- Makes an even line of light from an LED strip on each flank of a mobile robot.
- Sits in a slot in the 3 mm plastic shell: 379 x 13.6 mm, corner radius 2 mm. It is fitted from inside and must not be pushed out or in by a knock.
- Datum: the shell's inner face. Behind it there is at least 14 mm of room.
- Holds a rigid LED strip, 376 mm long, 8 mm wide and 3.6 mm high over the LEDs, 3 W, with 22 LEDs 16.3 mm apart.
- Indoors, 0 to 40 degrees; passing trolleys brush against it.
- 1,000 a year.

The section can be the same from end to end, which makes this an extrusion sawn to length. Opal polycarbonate spreads the light and survives being struck.

The front is 13 mm high and stands 1 mm proud of the shell, so the line reads from the side. A 20 mm wide flange, 1.5 mm thick, lies against the shell's inner face. It gives a bonding strip along both long edges and stops the profile from being pulled outward.

Behind the front face is a closed channel, 10 x 6 mm. The strip slides in from the end, and a drop of neutral-cure silicone at each end holds it on the back wall, so its LEDs stay 2.4 mm from the front wall. Silicone gives way as the polycarbonate grows and shrinks more than the strip; a hard glue would break or bow the strip. All walls round the channel are 1.5 mm.

An even line needs a closer row of LEDs than the brief's strip has. An opal wall blends LEDs only from about as far away as they are apart, and with that strip it is 16.3 mm against 2.4 mm, so 22 bright spots show. The room behind the shell allows 11.4 mm at most, so a deeper channel doesn't cure it. The strip's designer is therefore asked for one of the same size and power with its LEDs at most 2.4 mm apart, such as a rigid COB strip. It fits this channel and is held in the same way; only with it is the line even.

At 376 mm long it is 3 mm shorter than the slot, but its square corners meet the slot's rounded ones first. That leaves 1.1 mm of play, provided that it is bonded in the middle of the slot's height. Over 40 degrees polycarbonate grows about 1 mm in that length, and the plastic shell grows too, so it can't jam.

CAD program (build123d, mm):

```python
"""Light diffuser."""

from build123d import *

SHELL_T = 3
LIGHT_L = 376
LIGHT_H = 13
LIGHT_DEPTH = 9
LIGHT_WALL = 1.5
LIGHT_FLANGE = 20


def outline(points, radius=0):
    """A closed polygon, its corners rounded."""
    with BuildSketch() as sketch:
        turn = sum(a[0] * b[1] - b[0] * a[1] for a, b in zip(points, [*points[1:], points[0]]))
        Polygon(*(points if turn > 0 else points[::-1]), align=None)
        if radius:
            fillet(sketch.vertices(), radius)
    return sketch.sketch


def symmetric(points):
    """Points on the side of positive x, continued by their mirror images."""
    return [*points, *((-x, y) for x, y in points[::-1])]


def diffuser_section():
    """Outline and hollow of the light's profile; its flanges lie against the inside of the shell."""
    face, half = SHELL_T + 1, LIGHT_H / 2
    back = face - LIGHT_DEPTH
    return (symmetric([(half, back), (half, -LIGHT_WALL), (LIGHT_FLANGE / 2, -LIGHT_WALL), (LIGHT_FLANGE / 2, 0), (half, 0), (half, face)]),
            symmetric([(half - LIGHT_WALL, back + LIGHT_WALL), (half - LIGHT_WALL, face - LIGHT_WALL)]))


outside, hollow = diffuser_section()
with BuildPart() as part:
    with BuildSketch(Plane.YZ):
        add(outline(outside))
        add(outline(hollow), mode=Mode.SUBTRACT)
    extrude(amount=LIGHT_L / 2, both=True)

result = part.part
```
